This is the wearing face of a welding clamp: it sits on the spindle's ball end and presses on the work. The datum is the ball's centre.

The ball is 12 mm in diameter. Above it the neck is 9 mm thick from 4 mm up, then widens on a 17 mm radius to 17 mm at 15 mm up. The pad has to tilt at least 15° each way and stay still on the work while the ball turns in it.

An open ring of 1 mm spring wire, 12.3 mm in mean diameter when free, keeps the two together. It has to spread over the ball when the pad is pushed on or pulled off by hand.

Thrust is 5,000 N, and the mean pressure on the work may be 6 MPa at most. The work is hot and there is spatter. We need 8,000 a year, plus spares.

At 6 MPa the thrust needs a flat of at least 33 mm. The flange is 38 mm across with 1 mm edge radii, so 36 mm is flat and the pressure is 4.9 MPa.

The shape is a flange with a cup, which cold pressing in soft C10C forms in quantity without much cutting. The seat has a 6.1 mm radius, slightly more than the ball's, so contact stays near the middle and friction acts on a short lever. There are 3 mm of steel below the ball.

A die cannot form an undercut, so the ring's groove is turned afterwards, centred 2.2 mm above the ball's centre. Spread over the ball, the ring measures 14 mm outside; the groove is 14.3 mm, which leaves it room. The 12.6 mm bore opens to 13.8 mm at the rim, so the ring can be pushed in.

The rim ends 6 mm up and meets the neck only at 16.5° of tilt.

CAD program (build123d, mm):

```python
"""Pad."""

from build123d import *

BALL_D = 12
PAD_D, PAD_T, PAD_R, PAD_FACE = 38, 3, 1, -9
CUP_D, CUP_TOP, CUP_R = 21.5, 6, 3.8
CUP_BORE, CUP_MOUTH, CUP_LEAD, BALL_SEAT_R = 12.6, 13.8, 2.5, 6.1
RING_Z = 2.2
GROOVE_D, GROOVE_W = 14.3, 1.3


def pad_outline():
    rim, seat = (CUP_MOUTH / 2, CUP_TOP), (BALL_SEAT_R, BALL_SEAT_R - BALL_D / 2)
    with BuildLine() as outline:
        FilletPolyline((0, PAD_FACE), (PAD_D / 2, PAD_FACE), (PAD_D / 2, PAD_FACE + PAD_T),
                       (CUP_D / 2, PAD_FACE + PAD_T), (CUP_D / 2, 0), radius=PAD_R)
        FilletPolyline((CUP_D / 2, 0), (CUP_D / 2, CUP_TOP), rim, radius=CUP_R)
        Polyline(rim, (CUP_BORE / 2, CUP_TOP - CUP_LEAD), (CUP_BORE / 2, RING_Z - GROOVE_W), seat)
        RadiusArc(seat, (0, -BALL_D / 2), BALL_SEAT_R)
    return outline.wire()


grooved = True

outline = pad_outline().close()
with BuildPart() as pad:
    with BuildSketch(Plane.XZ):
        make_face(outline.edges())
    revolve()
    if grooved:
        with Locations((0, 0, RING_Z)):
            Cylinder(GROOVE_D / 2, GROOVE_W, mode=Mode.SUBTRACT)

result = pad.part
```
